This is the upright web on the left of a small drone's frame. It ties two horizontal plates together and, with its opposite number, carries about 65 g of battery and holder. Make 300 a year.

Measure y from the craft's middle and height from the lower plate's top face.
- Lower plate, 1 mm thick: slots for tabs 7 long at y = ±10 and 3 long at ±74.6. Below us it is open from |y| = 24 to 65.
- Upper plate, underside at 15, 1 mm thick: slots for tabs 4.2 long at ±74.3, made 2.3 wide so that our part can come up 1.1 outside its place. Its own tabs, 9 long at ±9.8, point outward into our part, which slides on sideways.
- Battery holder: 2 mm screws at y = ±28, heights -3.3 and -10.3.
- Cross ties: 1.4 mm screws at y = ±16.2, height 13.3.
- Camera: 2 mm screw at y = -73, height 6.5.

Blades sweep over it from |y| = 23 to 64, no lower than 13.4. Hard knocks on the landing feet rack the frame.

Every interface lies in one plane, so a flat web does the whole job: 1 mm FR4, routed, with no bends or brackets.

The plate is 160 mm long. Its middle rises past the upper plate to take that plate's tabs in 10 x 1.2 mm slots, and the screws of the cross ties. Under the blades the top edge dips to about 8 mm, which leaves more than 3 mm of air under them. To win back depth there, and to reach the battery holder's screws, the web drops 12.8 mm through the opening in the lower plate.

That drop starts with an inside corner at y = ±24. Racking of the frame concentrates there, so it gets a 1.2 mm relief radius, twice the 0.6 mm at the tabs' roots. Windows lighten the web into a truss. Holes are 2.2 mm for the 2 mm screws and 1.6 mm for the tie screws.

The part in CadQuery (millimetres):

```python
"""Side plate. x is the brief's y; y is the height from the ground, so the lower plate's top face, the brief's datum, lies at 36.5 (DECK_Z)."""

import cadquery as cq

THIN, THICK = 1, 1.6
LOWER_Z = 35.5
DECK_Z = LOWER_Z + THIN
POST_H = 15
UPPER_Z = DECK_Z + POST_H
RAIL_Z = UPPER_Z + THIN
TOP_Z = RAIL_Z + THICK
M2_CLEAR = 2.2
SLOT_PLAY = 0.2
RELIEF_R = 0.6  # the cutter's corner, at each tab's root
SIDE_END, SIDE_FOOT_Z, SIDE_NOTCH = 80, 23.7, 24
NOTCH_R = 1.2  # a wide relief, as a knock on a leg strains this corner most
SPINE_TAB, DECK_TAB, END_TAB = (9.8, 9), (10, 7), (74.6, 3)
CROWN_TAB = (74.3, 4.2)
CROWN_H = 1.7
EAR_SCREW = (16.2, 49.8)
EAR_CLEAR = 1.6
SIDE_PORT, SIDE_PORT_D = (71.7, 44.3), 9.6
HOLDER_SCREWS = [(28, 33.2), (28, 26.2)]
LENS_Z = 43
CAMERA_SCREW_Y = -73


def outline(*corners):
    """A plate through (x, y) corners; a third figure rounds that corner."""
    body = cq.Workplane("XY").polyline([c[:2] for c in corners]).close().extrude(THIN)
    for x, y, radius in (c for c in corners if len(c) > 2):
        body = body.edges(cq.selectors.NearestToPointSelector((x, y, THIN / 2))).fillet(radius)
    return body


def rounded_rect(x, y, length, width, radius):
    return cq.Workplane("XY", origin=(x, y, 0)).rect(length, width).extrude(THIN).edges("|Z").fillet(radius)


def tab_slot(x, y, length, thickness):
    """The routed slot for a tab of that section."""
    return rounded_rect(x, y, length + 1, thickness + SLOT_PLAY, 0.55)


def root_reliefs(middle, length, level):
    return [(middle + side * (length / 2 + RELIEF_R), level) for side in (-1, 1)]


def side_half():
    """The rear half of a side plate; x runs along the craft and y is the height. Its top chord dips under the blades."""
    half = outline((0, DECK_Z), (SIDE_NOTCH, DECK_Z), (SIDE_NOTCH, SIDE_FOOT_Z, 1), (32.5, SIDE_FOOT_Z, 3), (43, 31, 25), (60, DECK_Z, 25), (SIDE_END, DECK_Z),
                   (SIDE_END, UPPER_Z), (67, UPPER_Z, 0.5), (66.5, 47.5, 1.5), (43, 42.8, 100), (19.3, 47, 1.5), (18, TOP_Z, 3), (0, TOP_Z))
    half = half.cut(outline((22.5, 39.5, 1.5), (24, 43.3, 2), (39.5, 41.5, 3), (44.5, 35.8, 2), (34, 29.8, 2), (30.5, 36.3, 4)))
    half = half.cut(outline((43, 41.6, RELIEF_R), (63.8, 44, 1), (64.3, 39.3, 1), (55, 38.5, 20), (47.3, 36.3, 1)))
    half = half.union(rounded_rect(CROWN_TAB[0], UPPER_Z, CROWN_TAB[1], 2 * CROWN_H, 0.5))
    for middle, length in (DECK_TAB, END_TAB):
        half = half.union(rounded_rect(middle, DECK_Z, length, 2 * THIN, 0.3))
    reliefs = root_reliefs(*CROWN_TAB, UPPER_Z) + root_reliefs(*DECK_TAB, DECK_Z) + root_reliefs(*END_TAB, DECK_Z)
    return (
        half.pushPoints(reliefs).circle(RELIEF_R).cutBlind(THIN)
        .pushPoints([(SIDE_NOTCH, DECK_Z - NOTCH_R)]).circle(NOTCH_R).cutBlind(THIN)
        .cut(tab_slot(SPINE_TAB[0], UPPER_Z + THIN / 2, SPINE_TAB[1], THIN))
        .pushPoints(HOLDER_SCREWS).circle(M2_CLEAR / 2).cutBlind(THIN)
        .pushPoints([EAR_SCREW]).circle(EAR_CLEAR / 2).cutBlind(THIN)
    )


result = (
    side_half()
    .mirror("YZ", union=True)
    .pushPoints([SIDE_PORT]).circle(SIDE_PORT_D / 2).cutBlind(THIN)
    .pushPoints([(CAMERA_SCREW_Y, LENS_Z)]).circle(M2_CLEAR / 2).cutBlind(THIN)
)
```
